The piston described here drives a compact air cylinder and triggers switches outside its wall. Its front face is the datum.

- Bore: 40 mm, hard anodised and greased. With the piston fully in, the rear air hole starts at 12 mm; the seal must stay ahead of it.
- Rod: a 15.93 mm journal ends in a shoulder at 4 mm. Beyond it is an 11.04 mm spigot whose hollow end is flared at 90° from 14 mm, reaching 14.4 mm across at 15.7 mm.
- Bought rings to carry: a double-acting seal, 40 × 34 × 2.2 mm, and a split magnet, 39 × 30 × 5 mm.
- Rear stop ring: back at 13 mm, striking face at 17 mm, bore 22.4 mm, with a 21 mm lip 1.3 mm thick at the back.
- A like ring, 34 mm outside, strikes the front face with up to 4.8 kN. At the rear stop the rod's shoulder pushes with 3.5 kN.
- Proof pressure is 1.5 MPa on either side. Yearly need: 10,000.

Every feature is round, so the piston is turned from 6061-T6 bar, which also keeps the moving mass low. Lands, grooves and both rod seats are cut in one chucking and run true to each other.

The lands are 39.85 mm across and steady the rod's inner end in the bore. The magnet sits in front, in a 5.2 mm groove. The seal groove follows at 8.5 to 11.1 mm, ahead of the air hole. That leaves a 1.8 mm land in front of the magnet, which the outer part of the front stop strikes; it needs an endurance test.

The rod's shoulder bears on the floor of a 4 mm socket: 3.5 kN over 79 mm² is 44 MPa. The 11 mm hole is reamed for the press fit, and a countersink 2 mm deep takes the flare below the rear face. A 22 mm hub, 3 mm long and grooved to 21 mm, holds the rear stop, which stands 1 mm beyond it.

CAD program (CadQuery, mm):

```python
"""Piston."""

import cadquery as cq

BORE = 40
ROD_NOMINAL = 16
BUMPER_T = 4
BUMPER_PROUD = 1  # beyond its hub: more than the rated blow squeezes it, so that no metal meets
HUB_D, HUB_L, HUB_LEAD = 22, BUMPER_T - BUMPER_PROUD, 0.6
HUB_GROOVE_D, HUB_GROOVE_W = 21, 1.5
LEAD = 0.3  # chamfer on mouths and on edges that enter them
PISTON_L = 16
PISTON_D = BORE - 0.15
PISTON_RELIEF_X = PISTON_L - HUB_L  # the bumper's seat; the rear air passage opens behind it
MAGNET_GROOVE_X, MAGNET_GROOVE_W = 1.8, 5.2
MAGNET_ID = 30
SEAL_GROOVE_X, SEAL_GROOVE_W, SEAL_GROOVE_D = 8.5, 2.6, 34
SOCKET_DEPTH = 4  # the rod's shoulder bears here
SPIGOT_D = 11
SINK_DEPTH = 2  # 90 degree countersink for the flare

socket, spigot = ROD_NOMINAL / 2, SPIGOT_D / 2
section = [
    (0, socket + LEAD), (LEAD, socket),
    (SOCKET_DEPTH, socket),
    (SOCKET_DEPTH, spigot + LEAD), (SOCKET_DEPTH + LEAD, spigot),
    (PISTON_L - SINK_DEPTH, spigot), (PISTON_L, spigot + SINK_DEPTH),
    (PISTON_L, HUB_D / 2 - HUB_LEAD), (PISTON_L - HUB_LEAD, HUB_D / 2),
    (PISTON_RELIEF_X, HUB_D / 2),
    (PISTON_RELIEF_X, PISTON_D / 2 - LEAD), (PISTON_RELIEF_X - LEAD, PISTON_D / 2),
    (LEAD, PISTON_D / 2), (0, PISTON_D / 2 - LEAD),
]
piston = cq.Workplane("XY").polyline(section).close().revolve(360, (0, 0, 0), (1, 0, 0))

for x, width, diameter in [
    (PISTON_RELIEF_X, HUB_GROOVE_W, HUB_GROOVE_D),
    (MAGNET_GROOVE_X, MAGNET_GROOVE_W, MAGNET_ID),
    (SEAL_GROOVE_X, SEAL_GROOVE_W, SEAL_GROOVE_D),
]:
    groove = cq.Workplane("YZ", origin=(x, 0, 0)).circle(BORE / 2 + 1).circle(diameter / 2).extrude(width)
    piston = piston.cut(groove)

result = piston
```
